This is the drive-end shield of an 80 mm servo motor. It bolts the motor to a machine and carries the front bearing. Datum: mounting face and shaft axis, z into the motor.

- Machine: 80 mm square face, four M6 on a 90 mm circle, pilot 40 h7 standing 2.5 mm forward.
- Bearing 15 x 35 x 11, free to slide, front face at z = 2.5. A wave washer, 34.5 mm across, presses it from a 1.2 mm gap.
- Lip seal 14 x 22 x 3, changed from outside.
- Housing: joint face at z = 10, register bore 74.4 mm, 4 mm dowel at (-35, 22.5). Its end is an 80 mm square with a channel in each corner for the M6 heads, which leaves a lobe 53 mm wide on each side.
- Four M4 cap screws at (-22.5, 35) and its quarter turns, heads below the mounting face.
- The winding fills a ring from 42.2 to 69 mm across, down to z = 9.
- Loads: 332 N radial at the bearing, 8.4 N m about the axis.
- Oil mist outside. 20,000 a year.

The shape is a plate with a deep pocket and a bearing boss, needed 20,000 times, so it is die-cast in A380 and only the fitting faces are turned. The winding leaves 42.2 mm inside it, so the boss is 40.5 mm across at its end, with 2.7 mm of wall round the 35 mm seat. It stands on a 3.5 mm floor, stiffened by four ribs.

The seal's seat opens at the pilot's front, so a new seal goes in without opening the motor. A lip with an 18 mm bore parts it from the bearing's seat.

A spigot of 74.34 mm centres the housing with 0.06 mm of play. The M4 heads sink into 7.5 mm counterbores, 6 mm deep, which leaves 4 mm of metal under them. Cored pockets keep the thick corners from becoming lumps in the casting.

The model, in CadQuery:

```python
"""Front shield."""

import math
import cadquery as cq

FRAME = 80
FLANGE_T, FLANGE_R = 10, 6
PILOT_D, PILOT_H = 40, 2.5  # 40 h7, for the machine's motor bracket
MOUNT_PCD, MOUNT_HOLE = 90, 6.6  # 80-frame servo face: four holes for M6 on PCD 90
TIE_AT = (-22.5, 35)
TIE_HOLE = 4.5
TIE_HEAD_BORE, TIE_HEAD_DEPTH = 7.5, 6
DOWEL_D = 4
DOWEL_PORT = 3.8
DOWEL_DEPTH = 5
DOWEL_GRIP = 0.02
FRONT_REGISTER = 74.4
SPIGOT_H, SPIGOT_PLAY, POCKET_D = 2.5, 0.06, 70
LOBE_POCKET_D, LOBE_POCKET_DEPTH = 5, 7  # cored out under the housing's lobes
BAY_AT, BAY_W, CORNER_BAY_W, CORNER_BAY_R = (15.5, 37.5), 5.5, 13, 38
LEAD_IN = 0.5
STOCK, DRAFT, CORE_DRAFT, CAST_FILLET = 0.5, 1.5, 4, 1  # die castings
FRONT_BEARING = (15, 35, 11)
SEAT_PLAY = 0.01
X_FRONT_BEARING, WAVE_GAP = 2.5, 1.2
SEAL = (14, 22, 3)
X_SEAL = -PILOT_H
SEAL_LIP_D = 18
FRONT_BOSS_D, FRONT_FLOOR = 40.5, 3.5
RIB_W, RIB_H, RIB_AT = 3.5, 3.5, 27


def polar(r, angle):
    return r * math.cos(math.radians(angle)), r * math.sin(math.radians(angle))


def turned(point, angle):
    c, s = polar(1, angle)
    return point[0] * c - point[1] * s, point[0] * s + point[1] * c


def pinwheel(point):
    return [turned(point, 90 * k) for k in range(4)]


def lean(height, angle):
    return height * math.tan(math.radians(angle))


MOUNT_HOLES = pinwheel(polar(MOUNT_PCD / 2, 45))
TIES = pinwheel(TIE_AT)
EARTH_LOBE, DOWEL_AT, *SPARE_LOBES = pinwheel((-TIE_AT[0], TIE_AT[1]))


def section(points):
    """Half section (r, z) to revolve about the axis."""
    return cq.Workplane("XZ").polyline(points).close()


def shield_pocket():
    """A shield's pocket: round, with two bays under each lobe of the housing and one in each corner."""
    turns = [cq.Location((0, 0, 0), (0, 0, 1), 90 * k) for k in range(4)]
    corner_turns = [cq.Location((0, 0, 0), (0, 0, 1), 45 + 90 * k) for k in range(4)]
    return (
        cq.Sketch()
        .circle(POCKET_D / 2)
        .push([t * cq.Location((side * BAY_AT[0], BAY_AT[1] - BAY_W, 0)) for t in turns for side in (1, -1)])
        .rect(BAY_W, 2 * BAY_W)
        .push([t * cq.Location((CORNER_BAY_R - CORNER_BAY_W / 2, 0, 0)) for t in corner_turns])
        .rect(CORNER_BAY_W, CORNER_BAY_W)
        .reset()
        .clean()
        # outer corners of the bays
        .vertices()
        .filter(lambda v: math.hypot(v.X, v.Y) > POCKET_D / 2 + 1)
        .fillet(2.2)
        .reset()
        # where the bays meet the round
        .vertices()
        .filter(lambda v: abs(math.hypot(v.X, v.Y) - POCKET_D / 2) < 1e-4 and abs(v.Y) > 1e-3)
        .fillet(0.6)
        .reset()
    )


def drilled(d, depth, angle=140):
    """A blind hole with its point, from z = 0 downward."""
    point = d / 2 / math.tan(math.radians(angle / 2))
    return section([(0, 0), (d / 2, 0), (d / 2, -depth), (0, -depth - point)]).revolve()


FRONT_SEAT_R = (FRONT_BEARING[1] + SEAT_PLAY) / 2
FRONT_SHOULDER, SEAL_FLOOR = X_FRONT_BEARING - WAVE_GAP, X_SEAL + SEAL[2]
FRONT_BOSS_END = X_FRONT_BEARING + FRONT_BEARING[2]
FRONT_SPIGOT_R = (FRONT_REGISTER - SPIGOT_PLAY) / 2
PILOT_R = (PILOT_D - 0.02) / 2
FRONT_BORE = [(FRONT_SEAT_R + LEAD_IN, FRONT_BOSS_END), (FRONT_SEAT_R, FRONT_BOSS_END - LEAD_IN), (FRONT_SEAT_R, FRONT_SHOULDER),
              (SEAL_LIP_D / 2, FRONT_SHOULDER), (SEAL_LIP_D / 2, SEAL_FLOOR)]
SEAL_BORE = [(SEAL[1] / 2, SEAL_FLOOR), (SEAL[1] / 2, LEAD_IN - PILOT_H), (SEAL[1] / 2 + LEAD_IN, -PILOT_H)]  # the seal is changed from outside

rim = FLANGE_T + SPIGOT_H

# flange, its drafted sides full size at the top of the stock
inset = lean(STOCK, DRAFT)
outline = cq.Sketch().rect(FRAME - 2 * inset, FRAME - 2 * inset).vertices().fillet(FLANGE_R - inset).reset()
shield = cq.Workplane("XY", origin=(0, 0, FLANGE_T)).placeSketch(outline).extrude(-FLANGE_T, taper=DRAFT)

# pilot and spigot
shield = shield.union(
    section([
        (0, -PILOT_H), (PILOT_R - LEAD_IN, -PILOT_H), (PILOT_R, LEAD_IN - PILOT_H), (PILOT_R, FLANGE_T),
        (FRONT_SPIGOT_R, FLANGE_T), (FRONT_SPIGOT_R, rim - LEAD_IN), (FRONT_SPIGOT_R - LEAD_IN, rim), (0, rim),
    ]).revolve()
)

# pocket for the coil heads, and the bearing boss in it
pocket = (
    cq.Workplane("XY", origin=(0, 0, rim))
    .placeSketch(shield_pocket())
    .extrude(FRONT_FLOOR - rim, taper=CORE_DRAFT)
    .faces("<Z")
    .edges()
    .fillet(CAST_FILLET)
)
root_r = FRONT_BOSS_D / 2 + lean(FRONT_BOSS_END - FRONT_FLOOR, 2 * DRAFT)
boss = section([
    (0, FRONT_FLOOR), (root_r + CAST_FILLET, FRONT_FLOOR), (root_r, FRONT_FLOOR + CAST_FILLET),
    (FRONT_BOSS_D / 2, FRONT_BOSS_END), (0, FRONT_BOSS_END),
]).revolve()
ribs = (
    cq.Workplane("XY", origin=(0, 0, FRONT_FLOOR))
    .polarArray(RIB_AT, 0, 360, 4)
    .rect(POCKET_D / 2 - FRONT_SEAT_R, RIB_W)
    .extrude(RIB_H, taper=CORE_DRAFT + 2)
)
shield = shield.cut(pocket).union(boss).union(ribs)

# pockets that keep the corners thin
lobe_pockets = (
    cq.Workplane("XY", origin=(0, 0, FLANGE_T + STOCK))
    .pushPoints([EARTH_LOBE, *SPARE_LOBES])
    .circle(LOBE_POCKET_D / 2)
    .extrude(-LOBE_POCKET_DEPTH, taper=CORE_DRAFT + 0.5)
    .faces("<Z")
    .edges()
    .fillet(0.8)
)
shield = shield.cut(lobe_pockets)

# seats of bearing and seal
shield = shield.cut(section([(0, FRONT_BOSS_END), *FRONT_BORE, *SEAL_BORE, (0, -PILOT_H)]).revolve())

# mounting holes, and tie screws with their heads sunk in the mounting face
through = cq.Workplane("XY", origin=(0, 0, -PILOT_H))
shield = (
    shield
    .cut(through.pushPoints(MOUNT_HOLES).circle(MOUNT_HOLE / 2).extrude(rim + PILOT_H))
    .cut(through.pushPoints(TIES).circle(TIE_HOLE / 2).extrude(rim + PILOT_H))
    .cut(cq.Workplane("XY").pushPoints(TIES).circle(TIE_HEAD_BORE / 2).extrude(TIE_HEAD_DEPTH))
)

# dowel
dowel_at = (*DOWEL_AT, FLANGE_T)
shield = (
    shield
    .cut(drilled(DOWEL_D - DOWEL_GRIP, DOWEL_DEPTH).translate(dowel_at))
    .cut(drilled(DOWEL_PORT, DOWEL_DEPTH + 1).translate(dowel_at))
)

result = shield
```
